Base beam of the lower axis of a laser marker's XY table. Datum: middle of the underside; x along the axis, z up.

- Bench: six M6 screws from below at x = 0 and ±300, y = ±25, reaching 10 mm in; two 5 mm pins, 4 mm high, at x = ±250, y = 25.
- Two profile rails, 15 mm wide and 710 mm long, on z = 34, y = ±48, with M4 screws every 60 mm from x = -330 to 330.
- Ball screw axis at z = 38. Its bearing units have feet 60 mm wide on z = 13, with M6 bolts at y = ±23, x = 331, 344 and -381.
- End plates, 150 mm wide, close it at x = ±395. The motor's plate, at x = 395, must be located to the screw.
- Carriage wings pass over the sides at z = 60.5.
- Limit switches must be adjustable along the side at y = 75.
- Loads: at most 500 N on each of four guide blocks; 1,350 N along the screw at stall.
- 200 a year, plus 200 of a 580 mm version with the same rails and bearing units.

Rails, bearing units and switches all want the same section along the whole length, and two lengths make 400 pieces a year. That pays for an extrusion die. The 6063 channel is 150 mm wide and 59 mm high, 1.5 mm below the passing wings, with 3 mm walls and a 3.5 mm floor.

Hollow ledges carry the rails, thickened to 9 mm under the M4 screws. Two ribs, solid to z = 13, take the M6 threads of the bearing units from above and of the bench from below. Ports in the section are tapped M5 for the end plates, and a T-slot in one wall lets the switches slide.

Extruded faces are not true enough for guides, so the underside, rail seats and bearing register are milled from 0.5 mm of stock. One rail lies against a shoulder; the other has 0.3 mm of room, so that the carriage can draw it parallel. Two dowels locate the motor's plate. A hole and a slot take the bench pins.

The part in CadQuery (millimetres):

```python
"""X body, 790 mm long. The Y body is the 580 mm version."""

import math
import cadquery as cq

X_LENGTH = 790
MODULE_W = 150
SIDE = MODULE_W / 2
CORE = {5: 4.2}
AXIS_Z = 38  # screw and motor axis
DRILL_POINT = 118
PIN_LEAD_IN = 0.3
DOWEL_L = 12
DOWEL_TIGHT, DOWEL_SLIP = 4.98, 5.02
DOWEL_DRILL, REAM_RUNOUT = 4.8, 0.8
DOWEL_IN = 8  # pressed this deep
DOWEL_ROOM = DOWEL_L - DOWEL_IN + 0.5  # blind hole for the end that stands out
DOWEL_SLOT_L, DOWEL_SLOT_W = 7, 5.03  # takes the second pin of a pair, whatever their pitch
SEAT_STOCK = 0.5  # extruded onto the faces that are milled
DIE_R = 0.5  # usual small corner of the extrusions
RAIL_Y = 48
RAIL_Z = 34
RAIL_W = 15
RAIL_H = 12.5
X_RAIL_L = 710
RAIL_PITCH = 60
RAIL_FLOAT = 0.3  # only the master rail, at -y, lies against its shoulder; the carriage draws the second one parallel
WALL_H, BEVEL_Z, BEVEL_IN = 59, 51, 5
GROOVES = [(13, 1.6, 0.6), (28, 1.6, 0.6), (41, 2.6, 0.9)]  # height, width, depth
PORTS = [(38.5, 9), (59, 28)]  # screw ports for the end plates
WALL, FLOOR, PORT_SLIT, PORT_BOSS, PORT_THREAD = 3, 3.5, 2.2, 5, 14
CHANNEL_Y, TROUGH_Y, SHOULDER_H, REGISTER_H = 17, 37, 3, 2.5  # screw trough, and the channel between its two ribs
LEDGE_T, PAD_W, PAD_T, BOSS_Y, RIDGE_Y = 4, 9, 9, 54, 67  # hollow ledge under each rail
SLOT_Z, SLOT_OPEN, SLOT_WIDE, SLOT_LIP, SLOT_DEEP, SLOT_BOSS = 31, 5, 8.4, 1.8, 6.3, 13  # T-slot 5
BASE_PITCH, BASE_Y, BASE_PINS = 300, 25, 500  # X: six M6 and two locating holes in the underside
FIXED_END = 70
FLOATING_END = 18
SUPPORT_W = 60
SUPPORT_FOOT = 25
SUPPORT_BOLTS = 46
SUPPORT_PLAY = 0.1
SUPPORT_Z = AXIS_Z - SUPPORT_FOOT
FIXED_L = 25
FIXED_BOLTS = 13
BEARING_W = 8


def grid(dx, dy, nx=2, ny=2, x0=0, y0=0):
    return [(x0 + (i - (nx - 1) / 2) * dx, y0 + (j - (ny - 1) / 2) * dy) for j in range(ny) for i in range(nx)]


RAIL_HOLES = grid(RAIL_PITCH, 2 * RAIL_Y, math.ceil(X_RAIL_L / RAIL_PITCH))
FIXED_SHOULDER = X_LENGTH / 2 - FIXED_END
TAIL_BEARING_X = FLOATING_END - X_LENGTH / 2 - BEARING_W / 2
SUPPORT_HOLES = grid(FIXED_BOLTS, SUPPORT_BOLTS, x0=FIXED_SHOULDER + FIXED_L / 2) + grid(0, SUPPORT_BOLTS, 1, x0=TAIL_BEARING_X)
PORT_HOLES = [(s * y, z) for s in (-1, 1) for y, z in PORTS]
END_DOWELS = grid(SUPPORT_BOLTS, 0, ny=1, y0=SUPPORT_Z / 2)
X_FEET = grid(BASE_PITCH, 2 * BASE_Y, 3)
BASE_DOWELS = grid(BASE_PINS, 0, ny=1, y0=BASE_Y)


def outline(points):
    """A sketch through corners (x, y) or (x, y, radius)."""
    corners = [p[:2] for p in points]
    shape = cq.Sketch().polygon([*corners, corners[0]])
    for x, y, r in (p for p in points if len(p) == 3):
        shape = shape.reset().vertices(cq.selectors.NearestToPointSelector((x, y, 0))).fillet(r)
    return shape.reset()


def both_sides(half):
    return half + [(-p[0], *p[1:]) for p in reversed(half)]


def end_face(x=-X_LENGTH / 2):
    """A workplane across the module, in (y, z)."""
    return cq.Workplane("YZ", origin=(x, 0, 0))


def reamed(d, depth):
    """A blind dowel hole with its lead-in, from the origin along +z."""
    r = DOWEL_DRILL / 2
    point = r / math.tan(math.radians(DRILL_POINT / 2))
    return (
        cq.Workplane("XZ")
        .polyline([(0, 0), (d / 2 + PIN_LEAD_IN, 0), (d / 2, PIN_LEAD_IN), (d / 2, depth), (r, depth), (0, depth + point)])
        .close()
        .revolve(360, (0, 0, 0), (0, 1, 0))
    )


# As extruded: a channel with two hollow ledges for the rails and two ribs for the screw supports.
s, r, inner = SEAT_STOCK, DIE_R, SIDE - WALL
edge, register, pad = RAIL_Y - RAIL_W / 2, SUPPORT_W / 2 - s, RAIL_Y + RAIL_W / 2 + s
(low_y, low_z), (high_y, high_z) = PORTS
boss_top, boss_under, ledge_top, ledge_under = SLOT_Z + SLOT_BOSS / 2, SLOT_Z - SLOT_BOSS / 2 - s, RAIL_Z - 1, RAIL_Z - LEDGE_T
half = [
    (SIDE, 0), (SIDE, BEVEL_Z, 2), (SIDE - BEVEL_IN, WALL_H, 1), (inner - BEVEL_IN, WALL_H, r), (inner - BEVEL_IN, WALL_H - 1.5, r),
    (inner, BEVEL_Z - 1.5, 2), (inner, boss_top, 1), (RIDGE_Y, boss_top, 1), (RIDGE_Y, ledge_top, 1), (pad, ledge_top, r), (pad, RAIL_Z + s),
    (edge + s, RAIL_Z + s), (edge + s, RAIL_Z + SHOULDER_H), (TROUGH_Y, RAIL_Z + SHOULDER_H, 1), (TROUGH_Y, SUPPORT_Z + REGISTER_H, 1),
    (register, SUPPORT_Z + REGISTER_H, 1), (register, SUPPORT_Z + s), (CHANNEL_Y, SUPPORT_Z + s, 1), (CHANNEL_Y, FLOOR, 2),
]
cell = [
    (low_y + PORT_BOSS, FLOOR, 1), (inner, FLOOR, 1), (inner, boss_under, 1), (BOSS_Y, boss_under, 1),
    (RAIL_Y + PAD_W / 2, RAIL_Z - PAD_T, 1), (RAIL_Y - PAD_W / 2, RAIL_Z - PAD_T, 1),
    (RAIL_Y - PAD_W / 2, ledge_under, 1), (TROUGH_Y + WALL, ledge_under, 1), (TROUGH_Y + WALL, low_z + PORT_BOSS, 1), (low_y + PORT_BOSS, low_z + PORT_BOSS, 2),
]
hollow = (
    end_face().placeSketch(outline(cell)).extrude(X_LENGTH)
    .union(end_face().pushPoints(PORTS).circle(CORE[5] / 2).extrude(X_LENGTH))
    .union(end_face().center(low_y + PORT_BOSS, low_z).rect(2 * PORT_BOSS, PORT_SLIT).extrude(X_LENGTH))
    .union(end_face().center(high_y, high_z - PORT_BOSS).rect(PORT_SLIT, 2 * PORT_BOSS).extrude(X_LENGTH))
)
body = end_face().placeSketch(outline(both_sides(half))).extrude(X_LENGTH).cut(hollow).cut(hollow.mirror("XZ"))

for z, width, depth in GROOVES:
    for y in (-SIDE, SIDE):
        if y < 0 or abs(z - SLOT_Z) > SLOT_OPEN:
            body = body.cut(end_face().center(y, z).rect(2 * depth, width).extrude(X_LENGTH).edges("|X").fillet(0.4))

body = body.cut(end_face().center(SIDE, SLOT_Z).rect(SLOT_DEEP, SLOT_OPEN).extrude(X_LENGTH)).cut(
    end_face()
    .center(SIDE - (SLOT_LIP + SLOT_DEEP) / 2, SLOT_Z)
    .rect(SLOT_DEEP - SLOT_LIP, SLOT_WIDE)
    .extrude(X_LENGTH)
    .edges("|X")
    .fillet(0.2)
)

# milled in one clamping: the rail seats and the register for the supports
for y in (-RAIL_Y - 1, RAIL_Y + 1 - RAIL_FLOAT):
    body = body.cut(end_face().center(y, RAIL_Z + RAIL_H / 2).rect(RAIL_W + 2, RAIL_H).extrude(X_LENGTH))
body = body.cut(
    end_face().center(0, SUPPORT_Z + SUPPORT_FOOT / 2).rect(SUPPORT_W + SUPPORT_PLAY, SUPPORT_FOOT).extrude(X_LENGTH)
)

# screw ports, opened for the thread at both ends
for x in (-X_LENGTH / 2, X_LENGTH / 2 - PORT_THREAD):
    body = body.cut(end_face(x).pushPoints(PORT_HOLES).circle(5 / 2).extrude(PORT_THREAD))

for y, z in END_DOWELS:
    pin = reamed(DOWEL_TIGHT, DOWEL_IN + REAM_RUNOUT)
    body = body.cut(pin.rotate((0, 0, 0), (0, 1, 0), -90).translate((X_LENGTH / 2, y, z)))

# rail screws, then the screws of the supports and of the base
body = body.cut(cq.Workplane("XY", origin=(0, 0, RAIL_Z)).pushPoints(RAIL_HOLES).circle(4 / 2).extrude(-PAD_T))
body = body.cut(cq.Workplane("XY").pushPoints(SUPPORT_HOLES + X_FEET).circle(6 / 2).extrude(SUPPORT_Z))

# seats for two standing dowels in the underside, with their lead-ins; the slot points at the hole
hole_at, slot_at = BASE_DOWELS
body = (
    body.cut(reamed(DOWEL_SLIP, DOWEL_ROOM + REAM_RUNOUT).translate((*hole_at, 0)))
    .cut(cq.Workplane("XY").center(*slot_at).slot2D(DOWEL_SLOT_L, DOWEL_SLOT_W).extrude(DOWEL_ROOM))
    .cut(
        cq.Workplane("XY")
        .center(*slot_at)
        .slot2D(DOWEL_SLOT_L + 2 * PIN_LEAD_IN, DOWEL_SLOT_W + 2 * PIN_LEAD_IN)
        .extrude(PIN_LEAD_IN, taper=45)
    )
)

result = body
```
